- Fixed outer gear of a small planetary stage in a prosthetic hand.
- Housing: a 17 mm bore. A thrust washer 16.8 mm across lies at the datum and must be kept in place; the bore runs on for 6.8 mm beyond it, but the planet carrier, 14.8 mm across, turns there from 3.4 mm on.
- Planets: three, equally spaced on a 4.5 mm radius, 20 teeth, module 0.3, pressure angle 20 degrees, profile shift -0.3. They run from 0.1 to 3.1 mm.
- Ratio: 6:1 with a sun of 10 teeth.
- Torque on this gear: 0.79 N m, in both directions.
- Greased and enclosed.
- 200 a year.

The ratio settles the teeth: 1 + 50/10 = 6, so the ring has 50. With 10 on the sun, (50 + 10) / 3 is a whole number, and three planets can stand equally spaced.

I turn a plain ring from tempered 42CrMo4, 16.96 mm outside and 3.2 mm wide. That covers the planets with 0.1 mm to spare at each end and stops 0.2 mm short of the carrier, and its end face shuts in the washer. The teeth run straight through, so they are broached.

Each planet presses with 790 / (3 x 7.5) = 35 N. On 3 mm of tooth width that is roughly 80 MPa at the root, so the ring needs no hardening, which could warp it.

Behind the teeth only 0.7 mm of wall is left. A press fit would squeeze that out of true, so I leave 0.04 mm in the bore for retaining compound. Over the 150 mm² between the chamfers, at a radius of 8.5 mm, the torque asks only about 0.62 MPa of it.

CAD program (CadQuery, mm):

```python
"""Ring gear. The brief's datum lies at z = 11.1, and the ring stands on it."""

from math import acos, cos, degrees, pi, radians, sin, tan
import cadquery as cq


def polar(r, angle):
    return r * cos(radians(angle)), r * sin(radians(angle))


RING_GEAR = (0.3, 50, -0.3)
BACKLASH = 0.03
START, END = 11.1, 14.3
OUTSIDE, BORE = 16.96, RING_GEAR[0] * (RING_GEAR[1] - 1.7)
EDGE = 0.2


def teeth(module, count, shift):
    """Involute teeth of 20 degrees, the first on x: the opening of a ring gear."""
    pitch, pressure = module * count / 2, radians(20)
    base, tip, root = pitch * cos(pressure), pitch + module * (1.25 + shift), pitch - module * 0.85

    def half(r):
        roll = acos(base / r)
        return degrees((pi / 2 + 2 * shift * tan(pressure) + BACKLASH / module) / count + tan(pressure) - pressure - tan(roll) + roll)

    flank = root + 0.45 * (tip - root)
    opening = cq.Workplane("XY", origin=(0, 0, START)).moveTo(*polar(root, -half(root)))
    for middle in (360 * k / count for k in range(count)):
        opening = (
            opening
            .threePointArc(polar(flank, middle - half(flank)), polar(tip, middle - half(tip)))
            .threePointArc(polar(tip, middle), polar(tip, middle + half(tip)))
            .threePointArc(polar(flank, middle + half(flank)), polar(root, middle + half(root)))
            .threePointArc(polar(root, middle + 180 / count), polar(root, middle + 360 / count - half(root)))
        )
    return opening.close()


ring = (
    cq.Workplane("XY", origin=(0, 0, START))
    .circle(OUTSIDE / 2)
    .circle(BORE / 2)
    .extrude(END - START)
    .edges("%CIRCLE")
    .chamfer(EDGE)
    .cut(teeth(*RING_GEAR).extrude(END - START))
)

result = ring
```
